Two M8 x 1 panel sockets bring a stage's sensor signals out at its rear, and they must not turn when a plug's ring is tightened. Each has a 10 mm hexagon on the side where its lead arrives, along the floor from the front, and a 10 mm nut on the other. The holder stands in a channel 28 mm wide, on two M4 threads that lie 14.5 mm from the channel's inner wall, 30 and 42 mm ahead of the base's rear end; hands pushing plugs in are the only load, and 100 are wanted each year.

A stock angle already has the shape: a foot for the floor and a leg for the sockets. I saw 25 mm lengths from 40 x 20 x 4 mm aluminium angle and drill them in a jig, so there is nothing to bend or mill. In the channel that leaves 2 mm at the inner wall and 1 mm at the outside.

The foot also stops the sockets turning. Their 8.2 mm holes are 9.1 mm above the floor, so a flat of each hexagon lies 0.1 mm over the 4 mm foot. At 13 mm apart the hexagons' corners clear each other by 1.5 mm.

The 40 mm foot points forward, under the leads. Its two 4.5 mm holes are on the centre line, 20 and 32 mm from the heel, between the leads, where a driver can reach them.

CAD program (build123d, mm):

```python
"""Socket bracket."""

from build123d import *

CLEAR = {2: 2.2, 3: 3.4, 4: 4.5, 5: 5.5, 6: 6.6}
PANEL_W = 25
PANEL_FOOT, PANEL_H, PANEL_T = 40, 20, 4  # stock aluminium angle
PANEL_HOLE_XS, PANEL_FOOT_HOLES = (6.5, -6.5), (20, 32)
SOCKET_HOLE = 8.2
PANEL_NUT_AF = 10
SOCKET_Z = PANEL_T + PANEL_NUT_AF / 2 + 0.1  # a flat of each socket's hexagon lies along the foot, which keeps it from turning
DOWN = (Align.CENTER, Align.CENTER, Align.MAX)


def drilled(d, depth, lead_in=0):
    Cylinder(d / 2, depth, align=DOWN, mode=Mode.SUBTRACT)
    if lead_in:
        Cone(d / 2, d / 2 + lead_in, lead_in, align=DOWN, mode=Mode.SUBTRACT)


def angle_section(foot, leg, wall, radius=0):
    """An angle with its heel on the Y axis: the foot runs along X, the leg up Z."""
    with BuildSketch(Plane.XZ) as section:
        Polygon((0, 0), (foot, 0), (foot, wall), (wall, wall), (wall, leg), (0, leg), align=None)
        if radius:
            fillet(section.vertices().sort_by_distance((wall, wall, 0))[0], radius)
            fillet(section.vertices().sort_by_distance((0, 0, 0))[0], radius + wall)
    return section.sketch


with BuildPart() as bracket:
    extrude(angle_section(PANEL_FOOT, PANEL_H, PANEL_T), PANEL_W / 2, both=True)
    with Locations([(x, 0, PANEL_T) for x in PANEL_FOOT_HOLES]):
        drilled(CLEAR[4], PANEL_T)
    with Locations([Location((PANEL_T, y, SOCKET_Z), (0, 90, 0)) for y in PANEL_HOLE_XS]):
        drilled(SOCKET_HOLE, PANEL_T)

result = bracket.part
```
